- Moving contact of a 50 A DC switch: it swings onto a fixed tip, carries the current and passes the arc on.
- Datum: pivot axis, (y, z) in mm, switch open.
- Pivot: a 3.8 mm journal, with 2.2 mm between side faces.
- Fixed tip: face at y = 7, from z = -20 to -16. The open gap must be at least 5 mm.
- Contact spring: 2.8 mm inside diameter, seated at (-8, -4.5), pushing down with up to 27 N.
- Carrier stop: its face at y = 1.3, from z = -6.8 to -4.5.
- Striker pin: 2.6 mm diameter at (1.3, -9.2). It swings clockwise about the pivot, free for about 10° before it knocks the arm open.
- Two braid ends, 3.2 mm wide and 4 mm high, one welded to each side. The braids leave them at (-4.1, -11) and hang down in loops behind the leg.
- Arc runner: rounded top, radius 2, centred at (-2, -26.7). Come within 2 mm without touching.
- 1,000,000 a year.

All the interfaces lie in one plane, so the arm is a flat blank from 2 mm copper, silver plated. It has 0.1 mm of play on each side.

The nose has a 3 mm radius and meets the tip along a line. The pivot is fixed, so apart from its play the nose neither rolls nor wipes there. Its front stands at y = 1.5, which leaves a 5.5 mm gap. The spring's 27 N at 8 mm becomes 12 N at the 18 mm contact radius.

A step in the front edge, back to y = -1.6, gives the striker its 10° of free travel. Behind it a broad heel offers flat land for both welds, which reach from z = -11 up to -7. Centred on z = -11, they would overhang its sloping lower edge by 0.8 mm.

Below the heel the leg is narrowest, about 3.65 mm, so the current density is 50/7.3 = 6.8 A/mm². The leg ends in a rounded toe 1.7 mm from the runner, where the arc can cross.

A peg 1.8 mm wide and 2 mm thick measures 2.7 mm across its corners and centres the spring.

The model, in OpenSCAD:

```openscad
// Contact arm.

$fn = 96;

RUN = 0.15;
JOURNAL_D = 3.8;
SPRING_Y = -8;
TAIL_Z = -4.5;
NIB = 1.6;

ARM_T = 2;
ARM_EYE = 4;
ARM_NOSE = [-1.5, -18.1];
ARM_NOSE_R = 3;  // open gap 5.5 a pole, two poles in series
ARM_FILLET = 1;
HEEL = [[-2.6, -14.1], [-6.4, -11.6], [-6.4, -8]];  // land for the braids' welds; below it the leg steps forward, clear of their loops
TOE = [HEEL[0][0], -25.9];  // it hands the arc to the runner
ARM = [[1.3, 0], [1.3, -6.6], [-1.6, -7.6], [-1.6, -10.4], [1.1, -12.2], [1.1, -19.3], TOE, each HEEL,
       [-10.5, -8], [-10.5, TAIL_Z], [-3.5, TAIL_Z], [-1.5, 0]];


// Rectangle between two opposite corners, its own corners rounded
module box(low, high, radius = 0) {
    translate(low + [radius, radius])
        offset(r = radius)
            square(high - low - 2 * [radius, radius]);
}

// Rounds every corner of a profile, inner ones first, then outer ones
module fillet_all(r) {
    offset(r = r) offset(delta = -r)
        offset(r = -r) offset(delta = r)
            children();
}

module outline() {
    difference() {
        translate(ARM_NOSE) circle(r = ARM_NOSE_R);
        box([HEEL[1][0], TOE[1]], [TOE[0], HEEL[1][1]]);
    }
    polygon(ARM);
    circle(r = ARM_EYE);
}

module arm() {
    rotate([90, 0, 90])
        linear_extrude(height = ARM_T, center = true)
            difference() {
                union() {
                    fillet_all(ARM_FILLET) outline();
                    box([SPRING_Y - 0.9, TAIL_Z - 1], [SPRING_Y + 0.9, TAIL_Z + NIB], radius = 0.8);
                }
                circle(d = JOURNAL_D + RUN);
            }
}

arm();
```
